A robot's camera column needs a corner cover at its foot, between body and camera window. Front and rear corners mirror each other, and one part should serve both.

Datum: x outward from the robot's middle, y from the column's middle plane, z from the cover's mid-height.

- Height available: 422 mm, with a 1 mm gap at each end.
- The outer surface continues the cover above: front at y 120, side at x 272.9 beside the window and leaning in toward x 271 at the corner, corner radius 16 mm.
- The camera window's edge lies at y 79.5.
- Two screw wells at x 196, z -150 and +150: 22.4 mm across, with 34.4 mm flanges glued to the cover's back.
- Body panels, fitted later, hide the front inboard of about x 220.
- Load: a stumble of 100 N.
- 400 a year, without costly tools.

One part serves both corners if it is the same above and below its middle: turned over, the front cover becomes the rear one. So the section is constant over the full 420 mm, and the two holes sit 150 mm above and below the centre.

A plain bent section like this is formed from ABS sheet, trimmed square and drilled, with a 3 mm wall. The outer side leans by about 3 degrees so that it comes off the tool.

The side runs back only to y 80, where the window begins. The front runs inboard to x 176. That is further than the eye sees, but the wells need it: their flanges reach to x 178.8 and must be glued over their full width.

The holes are 23 mm, which leaves 0.3 mm round each well. Both screws lie behind the body panels, so none shows.

The model, in CadQuery:

```python
"""Lower mast cover, drawn as the front one: the front looks to -y, so the brief's y values are negative here."""

import cadquery as cq

WALL = 3
SEAM = 1
BAND_Z = 263
MAST_SEAM_Z = 685
MAST_X, MAST_CORNER_X, MAST_HALF, MAST_CROWN = (95, 277), (103, 271), 120, 3
MAST_R = 16
MAST_CUT_X = 176
WELL_X = 196
WELL_D = 23
LOW_COVER_Z = (BAND_Z + SEAM, MAST_SEAM_Z - SEAM)
LOW_WELL_PITCH = 300
SCAN_HALF = 80


def mast_length(t, length=500, past=12):
    """The front half of the mast's section, carried on past the seam."""
    (inner, outer), (inner_corner, outer_corner), deep = MAST_X, MAST_CORNER_X, MAST_HALF - MAST_CROWN
    inboard = lambda y: (inner + t - (inner_corner - inner) * y / deep, y)
    outboard = lambda y: (outer - t + (outer - outer_corner) * y / deep, y)
    return (
        cq.Workplane("XY", origin=(0, 0, -length / 2))
        .moveTo(*inboard(t - deep))
        .threePointArc((sum(MAST_CORNER_X) / 2, t - MAST_HALF), outboard(t - deep))
        .lineTo(*outboard(past))
        .lineTo(*inboard(past))
        .close()
        .extrude(length)
        .edges(cq.selectors.NearestToPointSelector((*outboard(t - deep), 0)))
        .fillet(MAST_R - t)
    )


height = LOW_COVER_Z[1] - LOW_COVER_Z[0]
limits = cq.Workplane("XY", origin=(MAST_CUT_X, -400, -height / 2)).box(
    400 - MAST_CUT_X, 400 - SCAN_HALF, height, centered=False
)
wells = (
    cq.Workplane("XZ", origin=(0, 10 - MAST_HALF, 0))
    .pushPoints([(WELL_X, k * LOW_WELL_PITCH / 2) for k in (-1, 1)])
    .circle(WELL_D / 2)
    .extrude(11)
)

result = mast_length(0).intersect(limits).cut(mast_length(WALL)).cut(wells)
```
